A camera pod hangs beside the tool of a robot arm, and this part holds it; 1,000 a year. Measured from the tool's axis and upward from the camera's mounting face, it starts at a flat 40 mm out, sunk in a round body of 44 mm radius and open only from 2.8 to 32.2 mm up, with M4 threads at (11, 26) and (-11, 12), 3 mm dowels at (-11, 26) and (11, 12), sideways and up, and a 10 mm cable hole at (0, 19). The camera, 26 mm square, hangs 84 mm out on two M3 screws at (-9, -9) and (9, 9) from its centre, the pod's four M3 posts stand at ±19 and ±14 mm round it, two M3 screws hold the pod's hood at 102.5 mm out and ±5.5 mm, the hood's notch closes with foam round a root 36 mm wide and 32 mm high, 53 to 58 mm out, and a person may be pressed with 150 N against the pod's front, 85 mm below the mounting face.

The part is an angle: a root against the flat and a shelf over the camera. Both have one outline over the whole width, so it is sawn 36 mm wide from an extruded 6061-T6 profile. The root is faced and its flanks are milled; then the part is drilled from two sides and anodised.

The shelf is 5 mm thick. A push of 150 N toward the tool's axis bends it with about 13 N m. Where the cable hole and two post threads leave 20 mm of width, that gives about 157 MPa; at 3 mm it would be about 430 MPa, and the shelf would yield.

The root is 18 mm deep, and its M4 screws pass right through. One dowel hole fits closely, and the other is 0.1 mm larger, so that it only clocks. Cables come through the root and turn down through a second 10 mm hole in the shelf. The root's flanks are hollowed by 3 mm.

The part in FreeCAD (millimetres):

```python
"""Camera bracket. x runs outward from the tool's axis and z upward; the camera's mounting face lies at z = -95."""

import FreeCAD as App
import Part
from FreeCAD import Vector

DOWEL_PLAY = 0.1  # in the loose hole of a dowel that only clocks
CLEARANCE = {3: 3.4, 4: 4.5, 5: 5.5, 10: 11}
DUCT_D = 10
POD_X = 84
SHELF_Z = -95
ROOT_Z = -92
WAIST_X, WAIST_R, WAIST_DEPTH = 46.3, 6, 3  # the hollows in the root's flanks
BRACKET_X, BRACKET_W, BRACKET_TOP_Z, SHELF_T = (40, 58, 109), 36, -63, 5
BRACKET_SCREWS, BRACKET_DOWELS = ((11, -69), (-11, -83)), ((-11, -69), (11, -83))  # y, z
POD_DUCT_Z = -76
HOOD_BOSSES = ((102.5, 5.5), (102.5, -5.5))
POD_POSTS = [(POD_X + x, y) for x in (-19, 19) for y in (-14, 14)]
CAMERA_HOLES = ((-9, -9), (9, 9))
SHELF_DUCT_X = 65


def drilled(place, direction, d, depth, blind=False):
    """What a hole takes out of a piece. It enters at place and runs along direction."""
    r = d / 2
    start = place - direction
    if not blind:
        return Part.makeCylinder(r, depth + 2, start, direction)
    tip = Part.makeCone(r, 0, 0.6 * r, place + direction * depth, direction)
    return Part.makeCylinder(r, depth + 1, start, direction).fuse(tip)


def bracket_holes():
    root, back, _ = BRACKET_X
    outward, up = Vector(1, 0, 0), Vector(0, 0, 1)
    return [*[drilled(Vector(root, y, z), outward, CLEARANCE[4], back - root) for y, z in BRACKET_SCREWS],
            *[drilled(Vector(root, y, z), outward, d, 5, blind=True) for (y, z), d in zip(BRACKET_DOWELS, (3, 3 + DOWEL_PLAY))],  # one locates, the other only clocks
            drilled(Vector(root, 0, POD_DUCT_Z), outward, DUCT_D, back - root),
            drilled(Vector(SHELF_DUCT_X, 0, SHELF_Z), up, DUCT_D, SHELF_T),
            *[drilled(Vector(x, y, SHELF_Z), up, 3, SHELF_T) for x, y in POD_POSTS],
            *[drilled(Vector(x, y, SHELF_Z), up, CLEARANCE[3], SHELF_T) for x, y in (*HOOD_BOSSES, *[(POD_X + x, y) for x, y in CAMERA_HOLES])]]


def bracket_outline():
    root, back, tip = BRACKET_X
    return [(root, ROOT_Z), (root + 6, ROOT_Z), (root + 9, SHELF_Z), (tip, SHELF_Z), (tip, SHELF_Z + SHELF_T), (back, SHELF_Z + SHELF_T), (back, BRACKET_TOP_Z), (root, BRACKET_TOP_Z)]


points = [Vector(x, -BRACKET_W / 2, z) for x, z in bracket_outline()]
bracket = Part.Face(Part.makePolygon(points + points[:1])).extrude(Vector(0, BRACKET_W, 0))

waists = [Part.makeCylinder(WAIST_R, BRACKET_TOP_Z - SHELF_Z + 2,
                            Vector(WAIST_X, side * (BRACKET_W / 2 - WAIST_DEPTH + WAIST_R), SHELF_Z - 1))
          for side in (1, -1)]
bracket = bracket.cut(waists)
bracket = bracket.cut(bracket_holes())

result = bracket.removeSplitter()
Part.show(result)
```
